This is the magnetic core block of an inductive pickup that straddles two fixed feeder cables at 10 kHz. Blocks 20 mm thick stand side by side, three in a power pickup and one in a data pickup: 16 in a vehicle, 6,400 a year.

Datum: the middle of the block's back; y points to the cables.
- Carrier: a channel 84 high inside, with 1 mm radii in its corners.
- Cables: up to 16 thick, centred at z ±24. They need at least 2 mm free on each side.
- Coil: on a finished bobbin 31 long, with a bore 14.4 high and flanges to z ±13.5.
- Pole tip: a separate magnetic block, 26 high and 23 deep, glued to the centre limb after the coil is on. Its front ends at y 61.

The power coil has 48 turns and gives 310 V rms. Apart from the parts' own weight there is no load.

At 10 kHz solid iron would overheat, so the block is MnZn ferrite, pressed and fired. Apart from 0.4 mm chamfers at the outer limbs' fronts, its section is the same through all 20 mm of thickness, which suits pressing in one direction.

The centre limb is 14 mm high and passes through the bobbin's 14.4 mm bore. Its flux splits into two halves of the back, 6.5 mm thick, and two outer limbs, 6 mm thick. In the centre limb three blocks give 840 mm², and the peak is 310 V × √2 / (2π × 10 kHz × 48 × 840 mm²) = 0.17 T. In the outer limbs it is 0.17 T × 7 / 6 = 0.20 T, still well below saturation, and in the back it is between the two.

The centre limb ends at 38 mm: 6.5 mm of back, 31 mm of bobbin and 0.5 mm of play. Its end is ground, because a rough joint to the pole tip would act as an air gap. A 7 mm back would leave the bobbin no play: if it were slightly over 31 mm, or the back slightly over 7 mm, it would hold the tip off the limb.

The outer limbs start at z 35 and leave 3 mm beside a 16 mm cable. The block is 82 mm high, which leaves 1 mm for elastic glue above and below it in the carrier. Shims keep it centred while the glue sets. Its back corners are cut by 1.5 mm, as square ones would foul the carrier's radii if the block came out any higher.

These sizes allow for firing, after which ferrite commonly varies by ±2%. The block is then at most 83.6 mm high, and the cable has at least 2.3 mm free. A block 83 mm high with 7 mm outer limbs could come out 84.7 mm high, 0.7 mm too much for the carrier, and an outer limb could start at z 33.8, only 1.8 mm from the cable.

The tool makes the centre limb end at 39 mm after firing. At -2% that is 38.2 mm, which can still be ground to 38 mm. The back is at most 6.6 mm thick, so the bobbin keeps 0.4 mm of play.

The model, in build123d, shows the block after firing, with the centre limb ground to 38 mm.

```python
"""E core."""

from build123d import *

CORE_H = 82
CORE_DEPTH = 61
CORE_T = 20
CORE_WALL = 6
CORE_BACK = 6.5  # gives the bobbin 0.5 of play
NECK_H = 14
TIP_DEPTH = 23
NECK_L = CORE_DEPTH - CORE_BACK - TIP_DEPTH  # as ground; it is 1 longer after firing


def mirrored(half):
    """The corners of one half, and back along the other side of the first axis."""
    return half + [(c[0], -c[1], *c[2:]) for c in reversed(half) if c[1]]


def outline(corners):
    """A face through corners (x, y) or (x, y, radius)."""
    points = [c[:2] for c in corners]
    if sum(a[0] * b[1] - b[0] * a[1] for a, b in zip(points, points[1:] + points[:1])) < 0:
        points.reverse()
    face = Face(Wire.make_polygon(points))
    for c in corners:
        if len(c) > 2:
            face = face.fillet_2d(c[2], [face.vertices().sort_by_distance((*c[:2], 0))[0]])
    return face


half = CORE_H / 2
with BuildPart() as part:
    extrude(Plane.YZ * outline(mirrored([(0, half - 1.5), (1.5, half), (CORE_DEPTH, half), (CORE_DEPTH, half - CORE_WALL),
                                         (CORE_BACK, half - CORE_WALL, 1), (CORE_BACK, NECK_H / 2), (CORE_BACK + NECK_L, NECK_H / 2)])),
            CORE_T / 2, both=True)
    chamfer(part.faces().group_by(Axis.Y)[-1].edges().filter_by(Axis.Z), 0.4)

result = part.part
```
